- Closes one side of a curved sheet hood over a sprayer's wiring. Sizes are from the hood's lower front edge, backward and upward.
- The hood is 2 mm steel, 392 mm wide. Its outside runs from (360, 0) up to (360, 30), back to (400, 30), up to (400, 208) and forward to (46, 208). The upper rear corner has an outside radius of 90 mm; the other bends are 2 mm inside.
- Ahead of 45 mm another plate closes the side.
- The hood must come off. On each side M5 screws enter the pan below at 107 and 306 mm back, 14 mm up.
- Finished width over both sides: 396 mm.
- Water runs over it; 120 a year.

The finished width leaves 2 mm on each side, so the cheek is a flat 2 mm sheet laid against the hood's edges and welded there. Set between the hood's walls, it would leave the hood 4 mm too narrow.

Its outline follows the hood's outside exactly, with the same 90 mm corner and 2 or 4 mm at the small bends, so the seam can be dressed smooth before painting. The front edge is a straight upright at 46 mm. That leaves 1 mm to the plate ahead, and keeps the cheek a simple shape. Left open, this gap is a slot some 143 mm high, and water running down the side can get through it to the wiring. So it is welded shut over its full height and dressed before painting; both plates belong to the hood, so the hood still comes off. Inside, the bead is ground flush over the lowest 30 mm, because the pan's wall stands only 1 mm from the cheek there.

Two 5.5 mm holes take the screws. With no folds and no countersinks the piece has no hand, so one laser-cut S235 blank serves both sides.

The part in CadQuery (millimetres):

```python
"""Hood cheek."""

import cadquery as cq

CLEAR = {3: 3.4, 4: 4.5, 5: 5.5, 6: 6.6, 8: 9, 10: 11, 12: 13.5}  # ISO 273, medium
SKIN = 2
HOOD_L = 360
HOOD_H = 208
HOOD_R = 88
HOOD_OVER = 40
HOOD_STEP = 30
PANEL_BACK = 46
HOOD_SCREW_Z = 14
HOOD_SIDE_SCREWS = (36, 107, 306)

HOOD_LINE = [(HOOD_L, 0), (HOOD_L, HOOD_STEP), (HOOD_L + HOOD_OVER, HOOD_STEP), (HOOD_L + HOOD_OVER, HOOD_H), (PANEL_BACK, HOOD_H),
             (PANEL_BACK, 0)]

# The front edge stands 1 off the plate ahead; that gap is welded shut over its full height.
radii = (0, SKIN, 2 * SKIN, HOOD_R + SKIN, 2 * SKIN, 0)
part = cq.Workplane("YZ").polyline(HOOD_LINE).close().extrude(SKIN)
for (y, z), r in zip(HOOD_LINE, radii):
    if r:
        part = part.edges("|X").edges(cq.selectors.NearestToPointSelector((SKIN / 2, y, z))).fillet(r)

screws = (
    cq.Workplane("YZ")
    .pushPoints([(y, HOOD_SCREW_Z) for y in HOOD_SIDE_SCREWS[1:]])
    .circle(CLEAR[5] / 2)
    .extrude(10, both=True)
)

result = part.cut(screws)
```
